The free end of a heavy tilting cradle turns ±110° in a bearing that this part holds up. Sizes run from the bearing axis and the cradle-side face.

- Needle bearing 170 × 215 × 45, starting 22 mm in. Load: 12.5 kN down.
- A seal ring enters the same bore from that face, on twelve M6 on Ø232. It has grease notches 20.5 to 22 mm in, at top, bottom and both sides.
- Support: flat, 148 mm below the axis. Four M12 at 20 and 68 mm in, ±143 mm across; two Ø12 dowels at 44 mm, ±143 mm.
- Far side, 88 mm away: a cover on four M6 on Ø228.
- On top, 45 mm in: an M12 × 18 lifting eye with a Ø30 collar. It takes 5.2 kN at 45° toward the cradle, 42 mm above its seat.
- Greased from outside; coolant and chips.
- 60 a year.

A round barrel on a wide foot is natural for cast iron, and sand casting suits 60 a year. Two cores form the bore and a pocket under it. Side pockets leave ribs of about 12 mm.

The barrel's radius is 122 mm, which leaves 14.5 mm round the Ø215 seat. The bearing presses on it with only 12,500 / (215 × 45) = 1.3 MPa. A Ø203 lip stops the outer ring.

The lifting eye needs a deeper hole than that wall allows. A Ø34 boss, 11 mm high, seats its collar, and the 24 mm flat-bottomed hole ends 1.5 mm short of the bearing.

In a lift the eye tries to tip the housing. Each far foot screw sees 3.68 × (323 + 45) × 68 / (2 × (20² + 68²)) = 9.2 kN, well within an M12's preload. The foot is 27 mm thick.

Holes for a nipple and a grease cup open on the ring's notches.

The part in CadQuery (millimetres):

```python
"""Tail housing. The bearing axis runs along x at z = 430; the cradle-side face lies at x = 420 and the far side at x = 508. z is up."""

import cadquery as cq

AXIS_Z = 430  # height of the tilt axis, which is the bearing's
DRAFT = 1
SMALL_BLEND = 4
LEAD_IN = 1
DOWEL_LENGTH = 30
SPOT_FACE = 1
TAIL_X = (420, 508)
TAIL_RISER_TOP = 282
TAIL_NECK = (160, 263)
TAIL_R, TAIL_PAD_Z, TAIL_RIB, TAIL_WEB_Y = 122, 309, 12, 104
TAIL_SCREWS_X, TAIL_SCREW_Y = (440, 488), 143  # a dowel stands between each pair
TAIL_RING_CIRCLE = 232
TAIL_BEARING = (170, 215, 45)
TAIL_BEARING_X = 442
TAIL_EYE_X = 465
TAIL_BOSS_D, TAIL_BOSS_HEIGHT = 34, 11
HOUSING_DOWEL_D = 12
EYE_THREAD = 12
EYE_TAPPED = 21
EYE_DRILLED = 24
CLAMPING_MOUTH = (13, 6)
DRILL_POINT = 0.3  # of the diameter, at 118 degrees
SMALL_PLUG_THREAD, SMALL_PLUG_SEAT = (14, 1.5), (21, 3)
TAIL_BORE = [(TAIL_BEARING[1], TAIL_BEARING_X + TAIL_BEARING[2] - TAIL_X[0]), (TAIL_BEARING[1] - 12, TAIL_X[1] - TAIL_X[0] + 1)]
TAIL_WALL = TAIL_R - TAIL_BEARING[1] / 2
TAIL_CLAMP_Y = (-122, -92, 92, 122)
TAIL_CLAMP_D = 8
ABOVE = 2  # cutters start so far outside a curved or sloping face

x0, x1 = TAIL_X
width, middle = x1 - x0, (x0 + x1) / 2
eye_z = AXIS_Z + TAIL_R + TAIL_BOSS_HEIGHT


def mirrored(points):
    """Half an outline, on the side of +y, completed."""
    return points + [(-y, z) for y, z in points[::-1]]


# Foot and neck
side = mirrored([
    (TAIL_NECK[0], TAIL_RISER_TOP),
    (TAIL_NECK[0], TAIL_PAD_Z - 0.4),
    (TAIL_R + 2, TAIL_PAD_Z + 0.4),
    (TAIL_R - 0.5, AXIS_Z),
])
housing = (
    cq.Workplane("YZ", origin=(x0, 0, 0))
    .polyline(side).close()
    .extrude(width)
    .edges("|X").edges(">>Z[-2]").fillet(3)
)

# Drafted pockets between the ribs
pocket_bottom, pocket_top = TAIL_PAD_Z + 1.5, AXIS_Z - 5
pocket = (
    cq.Workplane("XZ", origin=(middle, -TAIL_WEB_Y, (pocket_bottom + pocket_top) / 2))
    .placeSketch(
        cq.Sketch()
        .rect(width - 2 * (TAIL_RIB + 1), pocket_top - pocket_bottom)
        .vertices().fillet(6)
    )
    .extrude(30, taper=-2 * DRAFT)
)
housing = housing.cut(pocket).cut(pocket.mirror("XZ"))

# Bearing ring, blended into the pocket floors
ring = cq.Workplane("YZ", origin=(x0, 0, AXIS_Z)).circle(TAIL_R).extrude(width)
housing = (
    housing.union(ring)
    .edges().filter(lambda e: abs(abs(e.Center().y) - TAIL_WEB_Y) < 0.01)
    .fillet(SMALL_BLEND)
)

# Eyebolt boss
boss_z = AXIS_Z + TAIL_R - 12
boss = cq.Workplane("XY", origin=(TAIL_EYE_X, 0, boss_z)).circle(TAIL_BOSS_D / 2).extrude(eye_z - boss_z)
housing = housing.union(boss)

# The pocket under the bore
core = (
    cq.Workplane("XY")
    .box(width - 40, 152, 22, centered=(True, True, False))
    .edges("|X and >Z").fillet(10)
    .translate((middle, 0, TAIL_RISER_TOP))
)
housing = housing.cut(core)

# Stepped bore; each step starts with a lead-in
(d0, depth0), (d1, depth1) = TAIL_BORE
bore = (
    cq.Workplane("XY", origin=(x0, 0, AXIS_Z))
    .polyline([
        (-1, 0),
        (-1, d0 / 2 + LEAD_IN),
        (0, d0 / 2 + LEAD_IN),
        (LEAD_IN, d0 / 2),
        (depth0, d0 / 2),
        (depth0, d1 / 2 + LEAD_IN),
        (depth0 + LEAD_IN, d1 / 2),
        (depth1, d1 / 2),
        (depth1, 0),
    ])
    .close()
    .revolve(360, (0, 0), (1, 0))
)
housing = housing.cut(bore)

# Ring screws, M6
housing = (
    housing.copyWorkplane(cq.Workplane("ZY", origin=(x0, 0, AXIS_Z)))
    .polarArray(TAIL_RING_CIRCLE / 2, 15, 360, 12)
    .cboreHole(5, 6, 13, 16)
)

# Cover screws, M6
housing = (
    housing.copyWorkplane(cq.Workplane("YZ", origin=(x1, 0, AXIS_Z)))
    .polarArray((TAIL_RING_CIRCLE - 4) / 2, 45, 360, 4)
    .cboreHole(5, 6, 12, 15)
)

# Foot screws, M12, with spot faces
housing = (
    housing.copyWorkplane(cq.Workplane("XY", origin=(middle, 0, TAIL_PAD_Z + ABOVE)))
    .rarray(TAIL_SCREWS_X[1] - TAIL_SCREWS_X[0], 2 * TAIL_SCREW_Y, 2, 2)
    .cboreHole(13.5, 22, SPOT_FACE + ABOVE, TAIL_PAD_Z - TAIL_RISER_TOP + 0.5 + ABOVE)
)

# Dowels
housing = (
    housing.copyWorkplane(cq.Workplane("YX", origin=(sum(TAIL_SCREWS_X) / 2, 0, TAIL_RISER_TOP)))
    .pushPoints([(-TAIL_SCREW_Y, 0), (TAIL_SCREW_Y, 0)])
    .hole(HOUSING_DOWEL_D, DOWEL_LENGTH / 2 + 2)
)

# Eyebolt
housing = (
    housing.copyWorkplane(cq.Workplane("XY", origin=(TAIL_EYE_X, 0, eye_z)))
    .cboreHole(10.3, EYE_THREAD, EYE_TAPPED, EYE_DRILLED)
)

# Grease nipple, M6
housing = (
    housing.copyWorkplane(cq.Workplane("XY", origin=(TAIL_BEARING_X - 2, 0, AXIS_Z + TAIL_R + ABOVE)))
    .hole(6, TAIL_WALL + 1.5 + ABOVE)
)

# Guard, M5
housing = (
    housing.copyWorkplane(cq.Workplane("XZ", origin=(x1 - 8, -TAIL_R - 1 - ABOVE, 366)))
    .cboreHole(4.2, 5, 8 + ABOVE, 10 + ABOVE)
)

# Grease cup, M10 x 1
housing = (
    housing.copyWorkplane(cq.Workplane("XZ", origin=(TAIL_BEARING_X + 3, -TAIL_R - ABOVE, AXIS_Z)))
    .hole(10, TAIL_WALL + 1.5 + ABOVE)
)

# Grease outlet
housing = (
    housing.copyWorkplane(cq.Workplane("XZ", origin=(496, -TAIL_R - ABOVE, AXIS_Z + 16)))
    .cboreHole(SMALL_PLUG_THREAD[0], SMALL_PLUG_SEAT[0], SMALL_PLUG_SEAT[1] + ABOVE, 24.5 + ABOVE)
)

# the casting is screwed down through these; the counterbores end in the point of a twist drill
mouth_d, mouth_depth = CLAMPING_MOUTH
point_depth = mouth_depth + DRILL_POINT * (mouth_d - TAIL_CLAMP_D)
clamping_hole = (
    cq.Workplane("XY", origin=(x0, 0, TAIL_RISER_TOP + 15))
    .polyline([
        (0, 0),
        (0, mouth_d / 2),
        (mouth_depth, mouth_d / 2),
        (point_depth, TAIL_CLAMP_D / 2),
        (width - point_depth, TAIL_CLAMP_D / 2),
        (width - mouth_depth, mouth_d / 2),
        (width, mouth_d / 2),
        (width, 0),
    ])
    .close()
    .revolve(360, (0, 0), (1, 0))
)
for y in TAIL_CLAMP_Y:
    housing = housing.cut(clamping_hole.translate((0, y, 0)))

result = housing
```
